In a motor drive, one conductor joins the negative terminals of rectifiers, capacitors and transistor modules. It carries 220 A DC at up to 707 V, and is laminated to an insulating film with the positive plate in front. 2,000 a year.

Datum: x from the middle, z up.

- M6 joints: capacitors at x ±42 and ±126, z 199.9; modules at x 0, 72 and 144, z 375; rectifiers at x -172, -129 and -86, z 398.
- A 4 mm copper bar, 19 wide, lies on it along the rectifiers. One more M6 screw holds the bar at x -43, z 350, where no hand reaches behind.
- Output bars, 25 wide, rise through it at x 0, 72 and 144, between z 326 and 354.5.
- Positive screws pass at x 43, z 263 and 280, in 12 mm film holes; keep 11 mm from these.
- Other live copper in its plane: a plate below z 180, three 25 mm bars at x -172, -129 and -86, z 326 to 359.5, a bar from x -184 to -64, z 365.5 to 384.5, and positive contacts 15 mm across at x 0, 72 and 144, z 403. Keep 5.5 mm.
- Earthed steel: sides at x ±229, and 10 mm hexagon pillars at x ±200, z 214, at x 200, z 262, and at x -200, z 314.5; keep 8 mm.

Everything lies in one plane, so the conductor is a flat plate of 2 mm copper, laser-cut and tinned for its joints. A sheet spread over the positive plate also keeps the current loop small.

The lower edge at z 188 stays 8 mm from the plate below. An arm 19 mm wide reaches the rectifiers from z 390.5, 6 mm above the positive bar. Alone it would carry 220 / 38 = 5.8 A/mm²; with the bar on it the section is 114 mm² and the load 1.9.

Three windows, 42 × 47 mm, leave the output bars at least 8.5 mm. The copper beside them still adds up to over 230 mm². A slot 34 mm wide keeps the 11 mm round the positive screws.

The terminals' holes are 7.5 mm for M6, because ten joints on separate parts never line up exactly. The hole at x -43 is 8.7 mm, for a pressed-in nut. Corners are rounded 3 mm to spare the film.

The model, in build123d:

```python
"""Minus plate, drawn lying on its back: Y here is the brief's z, and Z runs through the thickness toward the positive plate."""

from build123d import *

def grid(xs, ys):
    return [(x, y) for y in ys for x in xs]


def row(count, pitch, middle=0):
    return [middle + (k - (count - 1) / 2) * pitch for k in range(count)]


OVERSIZE = {4: 5.5, 6: 7.5}  # holes that take up the errors of several bends and joints
CLINCH = {3: (4.2, 6.3, 1.5), 4: (5.4, 7.9, 2), 5: (6.4, 8.7, 2), 6: (8.7, 11, 4)}  # shank, across, high
SINK_Z = 375
DIODE = (34, 94, 0, 80, 23)  # module 34
POLE_PITCH = 43
POLE_X = dict(zip(("R", "S", "T", "N", "P1", "P", "U", "V", "W"), row(9, POLE_PITCH)))
DIODE_X = [POLE_X[p] for p in "RST"]
IGBT_X = row(3, 72, 72)
DIODE_AC_Z, DIODE_PLUS_Z, DIODE_MINUS_Z = row(3, DIODE[4], SINK_Z)  # terminals 1, 2, 3: mains, cathode, anode
IGBTS = grid(IGBT_X, [SINK_Z])
DIODE_MINUS = grid(DIODE_X, [DIODE_MINUS_Z])
CAN_POLES = 31.7
BANK_Z, CAN_PITCH = 142, 84
CAN_X, CAN_Z = row(4, CAN_PITCH), row(2, CAN_PITCH, BANK_Z)
CAN_MINUS = grid(CAN_X, [CAN_Z[1] + CAN_POLES / 2])
BUS_T = 2
FILM_LAP = 11
BUS_X = 155
BUS_RIGHT_X = 195
BAR_W = 25
BAR_TOE = 7.5
COMB_W, COMB_END_X, COMB_ROOT_X = 19, DIODE_X[0] - 12, POLE_X["N"] + BAR_W / 2
MINUS_COMB_Z = (DIODE_MINUS_Z - BAR_TOE, DIODE_MINUS_Z - BAR_TOE + COMB_W)
BUS_RIGHT, BUS_LEFT = [(BUS_X, 240), (BUS_RIGHT_X, 304)], [(-56, 300), (-BUS_X, 220)]
MINUS_OUTLINE = [(-BUS_X, 188), (BUS_X, 188), *BUS_RIGHT, *grid((BUS_RIGHT_X, COMB_ROOT_X), [SINK_Z + COMB_W / 2]),
                 *grid((COMB_ROOT_X, COMB_END_X), MINUS_COMB_Z[1:]), *grid((COMB_END_X, BUS_LEFT[0][0]), MINUS_COMB_Z[:1]), *BUS_LEFT]
MINUS_BOLT = (POLE_X["N"], 350)
BUS_WINDOW_W = 42
MINUS_WINDOW_Z = (316, 363)
STRAP_BOLTS, STRAP_FILM_HOLE = grid([POLE_X["P"]], (263, 280)), 12


def patches(points, size, r=0, mode=Mode.SUBTRACT):
    """In a sketch: like rectangles, as a rule windows."""
    with Locations(*points):
        if r:
            RectangleRounded(*size, r, mode=mode)
        else:
            Rectangle(*size, mode=mode)


def holes(points, d):
    """In a sketch: like holes."""
    with Locations(*points):
        Circle(d / 2, mode=Mode.SUBTRACT)


def upright_slots(xs, low, high, wide):
    """In a sketch: like slots, between the centres of their ends."""
    with Locations(*grid(xs, [(low + high) / 2])):
        SlotCenterToCenter(high - low, wide, rotation=90, mode=Mode.SUBTRACT)


def grown(size, by):
    return (size[0] + 2 * by, size[1] + 2 * by)


def bus_windows(lap=0):
    """In a sketch: the windows through which the motor bars rise."""
    patches(grid(IGBT_X, [sum(MINUS_WINDOW_Z) / 2]), grown((BUS_WINDOW_W, MINUS_WINDOW_Z[1] - MINUS_WINDOW_Z[0]), -lap), 3)


with BuildPart() as plate:
    with BuildSketch() as outline:
        Polygon(*MINUS_OUTLINE, align=None)
        fillet(outline.vertices(), 3)
        bus_windows()
        upright_slots([POLE_X["P"]], *(z for _, z in STRAP_BOLTS), STRAP_FILM_HOLE + 2 * FILM_LAP)
        holes(CAN_MINUS + IGBTS + DIODE_MINUS, OVERSIZE[6])
        holes([MINUS_BOLT], CLINCH[6][0])
    extrude(amount=BUS_T)

result = plate.part
```
